Two identical plates form the hub of a small quadcopter and clamp four spruce sticks between them. We need 100 plates a year, each under 30 g.

Datum: the hub's centre, with the sticks along +x, +y, -x and -y. They are 12.7 mm square and start 7.5 mm out. M3 screws pass through plates and sticks at 18 and 57 mm on each line, with 9 mm washers outside.

One plate also carries the battery tray, glued to its outer face. The tray's four 3.9 mm locating pins enter 2.5 mm deep from the outer face, at (19.3, 32.0), (32.0, 19.3) and the two opposite points. They must not reach the inner face. The other plate carries a 50 mm square flight board, turned 45 degrees to the sticks.

Propellers sweep to 89.5 mm from the centre on each line. The worst load is a 50 N upward knock on a stick, 209.5 mm out. The craft lands on damp grass.

The knock works on the two screws as a couple: 50 x 152.5 / 39 = 196 N at the inner one and 246 N at the outer. I want wood well beyond that outer screw, so the plate is a 119 mm square with its corners along the sticks. Clipping them 75 mm from the centre leaves 18 mm past the screw, an 18.3 mm flat over the 12.7 mm stick, and 14.5 mm to the propellers.

Plywood 3 mm thick covers the 2.5 mm pins with 0.5 mm to spare and weighs about 23 g. Aluminium at half the thickness would weigh about 55 g. The dents under the washers need a test.

The router cuts 3.4 mm clearance holes for the screws and 4 mm holes for the pins. Both plates get all twelve holes, so there is one part to make. Screws and pins enter from opposite faces, so every hole has a 0.3 mm lead-in on both, and the plate is turned over once.

CAD program (FreeCAD, mm):

```python
"""Centre plate."""

import math

import FreeCAD as App
import Part
from FreeCAD import Vector

PLY = 3  # all flat pieces come from one sheet of pale plywood
SCREW_HOLE = 3.4  # in the plates: ISO 273 medium clearance for M3
LEAD_IN = 0.3  # chamfer on both rims of every hole, for the screws and the tray's locating pins (dowels)
DOWEL_HOLE = 4  # pairs of dowels locate the glued faces, which carry the load
PLATE_SIDE = 119
PLATE_ACROSS = 150  # across opposite clipped corners
SCREW_RADII = (18, 57)  # two screws to an arm, from the frame's centre
ARM_ANGLES = (0, 90, 180, 270)
TRAY_ANGLE = 45  # between two arms
TRAY_L = 82
SPACER = 9.5  # 3/8 inch square stick
SPACER_PITCH = TRAY_L - SPACER
TRAY_DOWEL_PITCH = 18


def turned(x, y, angle):
    a = math.radians(angle)
    return x * math.cos(a) - y * math.sin(a), x * math.sin(a) + y * math.cos(a)


SCREW_SPOTS = [turned(r, 0, a) for a in ARM_ANGLES for r in SCREW_RADII]
SPACER_DOWEL_SPOTS = [(0, side * TRAY_DOWEL_PITCH / 2) for side in (-1, 1)]
TRAY_DOWEL_SPOTS = [(end * SPACER_PITCH / 2, y) for end in (-1, 1) for _, y in SPACER_DOWEL_SPOTS]
PLATE_DOWEL_SPOTS = [turned(x, y, TRAY_ANGLE) for x, y in TRAY_DOWEL_SPOTS]

plate = Part.makeBox(PLATE_SIDE, PLATE_SIDE, PLY, Vector(-PLATE_SIDE / 2, -PLATE_SIDE / 2, 0))
plate.rotate(Vector(0, 0, 0), Vector(0, 0, 1), 45)
plate = plate.common(
    Part.makeBox(PLATE_ACROSS, PLATE_ACROSS, PLY, Vector(-PLATE_ACROSS / 2, -PLATE_ACROSS / 2, 0))
)  # clips the corners

holes = [Part.makeCylinder(SCREW_HOLE / 2, PLY, Vector(x, y, 0)) for x, y in SCREW_SPOTS]
holes += [Part.makeCylinder(DOWEL_HOLE / 2, PLY, Vector(x, y, 0)) for x, y in PLATE_DOWEL_SPOTS]  # in both plates, which are alike
plate = plate.cut(holes)

rims = [e for e in plate.Edges if isinstance(e.Curve, Part.Circle)]
plate = plate.makeChamfer(LEAD_IN, rims)  # both faces: screws enter by one, the tray's dowels by the other

result = plate
Part.show(result)
```
